- Covers the rubber wiper at each end of a carriage inside a U-rail, and is the face that strikes the end stops: about 4 kN in a rare overrun.
- Heights from the base, widths from the centre plane.
- Rail: floor 6.5, walls ±21, top 23.6. Between heights 11 and 20 the walls are cut back to ±22.9. Along the edges of that recess run raceways for 3 mm balls: 1.55 mm radius, centred at ±20.465, heights 11.535 and 19.465.
- Screw: 10 mm, at height 21.
- It seats on two 4.4 mm plastic bosses at ±16.5, height 15.5, where M2 countersunk screws pass. Nothing may stand proud there.
- A 6 mm grease boss comes through 8.5 mm to one side at height 26.3.
- It holds the ends of two seal strips by tongues from 14.8 to 17.8 mm out, heights 23.3 to 24.8, and shields the strips' ends above the rail.
- Its thickness is taken from the travel, twice. 2,000 a year.

Everything this plate does lies in one plane, so it is a flat laser-cut blank: DC01, 1.52 mm thick, countersunk and blackened. At 2,000 a year no press tool is needed.

The outline follows the rail's walls 0.5 mm away, including their cut-back part, and stands 1 mm above the floor, so little coarse dirt gets past to the wiper. The screw's hole is 11 mm, again 0.5 clear. Above the rail, ears reach out to ±23 and cover most of the ends of the seal strips.

Two slots take the strips' tongues with 0.2 mm of play at each side, so the strips need no screws. The grease boss has a notch open to the top. The countersinks are 4.5 mm wide and bring the M2 heads flush with the face that meets the stop. After an overrun the plate should be inspected, since only two small bosses back it firmly.

CAD program (FreeCAD, mm):

```python
"""End plate.

x runs across from the centre plane and y is the height from the base, so the constants named Z are drawn along y.
z points away from the carriage: z = 0 seats on the bosses, and the countersunk face meets the stop.
"""

import FreeCAD as App
import Part
from FreeCAD import Vector

AXIS_Z = 21  # the screw's height
CLEARANCE = {2: 2.2, 3: 3.4, 5: 5.5}
ROW_Y, ROW_Z = 20.5, (11.5, 19.5)
ROWS_MID = sum(ROW_Z) / 2
RACE_R = 1.55  # 52% of the ball; ground and lapped
RACE_SHIFT = 0.035  # each arc's centre lies this far off the ball's both ways: a ball of nominal size touches both arcs at 45 degrees
TURN_R = 4
TURN_Y = ROW_Y - TURN_R
RAIL_INSIDE = 42
RAIL_RACE_Y = ROW_Y - RACE_SHIFT
RAIL_RACE_Z = (ROW_Z[0] + RACE_SHIFT, ROW_Z[1] - RACE_SHIFT)
RECESS_Y, RECESS_Z = 22.9, (11, 20)  # between its raceways each wall is cut back
SCREW_D = 10
BLOCK_BOTTOM = 7.5
BLOCK_RACE_Y = ROW_Y + RACE_SHIFT
BLOCK_SIDE = BLOCK_RACE_Y - RACE_R
RELIEF_Z = 29.5
PLATE_T = 1.52
SINK_D = 4.5  # ISO 10642 M2 head
CAP_CHAMFER = 1.2
NIPPLE_Y, NIPPLE_Z = 8.5, 26.3
PORT_BOSS_D = 6
BOSS_PLAY = 0.4
PLATE_GAP, EAR_Y, EAR_Z = 0.5, 23, (24.1, 26.2)
LIP_Z, RUBBER_T, STRIP_T = 23.3, 1, 0.46  # the seal strips: height of the underside, then thickness of the rubber and of the steel on it
SEAL_TONGUE_Y, SEAL_PLAY, SEAL_LIFT = (14.8, 17.8), 0.2, 0.05
SEAL_SLOT_Y = (SEAL_TONGUE_Y[0] - SEAL_PLAY, SEAL_TONGUE_Y[1] + SEAL_PLAY)
SEAL_SLOT_Z = (LIP_Z - SEAL_LIFT, LIP_Z + RUBBER_T + STRIP_T + SEAL_LIFT)


def symmetric_prism(right_half):
    corners = right_half + [(-u, v) for u, v in reversed(right_half)]
    points = [Vector(u, v, 0) for u, v in corners]
    return Part.Face(Part.makePolygon(points + points[:1])).extrude(Vector(0, 0, PLATE_T))


def span_box(us, vs):
    return Part.makeBox(abs(us[1] - us[0]), abs(vs[1] - vs[0]), PLATE_T, Vector(min(us), min(vs), 0))


def wall_recesses(gap=0):
    """In each of the rail's walls: two raceways, and the deeper recess between them; all smaller by gap."""
    recesses = []
    for side in (-1, 1):
        for z in RAIL_RACE_Z:
            recesses.append(Part.makeCylinder(RACE_R - gap, PLATE_T, Vector(side * RAIL_RACE_Y, z, 0)))
        recesses.append(span_box((side * RAIL_RACE_Y, side * (RECESS_Y - gap)), (RECESS_Z[0] + gap, RECESS_Z[1] - gap)))
    return recesses


CAP_SCREWS = [(side * TURN_Y, ROWS_MID) for side in (-1, 1)]


def end_body(gap):
    """Follows the rail's inside at that gap; ears close the ends of the top seals."""
    wall, top = RAIL_INSIDE / 2 - gap, RELIEF_Z
    step = [(wall, EAR_Z[0]), (EAR_Y, EAR_Z[0]), (EAR_Y, EAR_Z[1]), (BLOCK_SIDE, EAR_Z[1])]
    body = symmetric_prism([(wall, BLOCK_BOTTOM), *step, (BLOCK_SIDE, top - CAP_CHAMFER), (BLOCK_SIDE - CAP_CHAMFER, top)])
    bottom_corners = [
        e for e in body.Edges
        if abs(e.CenterOfMass.y - BLOCK_BOTTOM) < 1e-3 and abs(e.CenterOfMass.z - PLATE_T / 2) < 1e-3
    ]
    body = body.makeFillet(1, bottom_corners)
    return body.multiFuse(wall_recesses(gap)).removeSplitter()


def port_opening():
    r = (PORT_BOSS_D + BOSS_PLAY) / 2
    left, right = Vector(-NIPPLE_Y - r, NIPPLE_Z, 0), Vector(-NIPPLE_Y + r, NIPPLE_Z, 0)
    up = Vector(0, PORT_BOSS_D, 0)
    arc = Part.Arc(left, Vector(-NIPPLE_Y, NIPPLE_Z - r, 0), right).toShape()
    sides = Part.makePolygon([right, right + up, left + up, left])
    return Part.Face(Part.Wire([arc] + sides.Edges)).extrude(Vector(0, 0, PLATE_T))


def end_sheet(gap, bore, screw_hole):
    sheet = end_body(gap)
    sheet = sheet.cut(Part.makeCylinder(bore / 2, PLATE_T, Vector(0, AXIS_Z, 0)))
    sheet = sheet.cut(port_opening())
    for y, z in CAP_SCREWS:
        sheet = sheet.cut(Part.makeCylinder(screw_hole / 2, PLATE_T, Vector(y, z, 0)))
    for side in (-1, 1):
        sheet = sheet.cut(span_box([side * y for y in SEAL_SLOT_Y], SEAL_SLOT_Z))
    return sheet


plate = end_sheet(PLATE_GAP, SCREW_D + 2 * PLATE_GAP, CLEARANCE[2])
sink_depth = (SINK_D - CLEARANCE[2]) / 2  # 90 degree countersink
for y, z in CAP_SCREWS:
    plate = plate.cut(Part.makeCone(CLEARANCE[2] / 2, SINK_D / 2, sink_depth, Vector(y, z, PLATE_T - sink_depth)))

result = plate.removeSplitter()
Part.show(result)
```
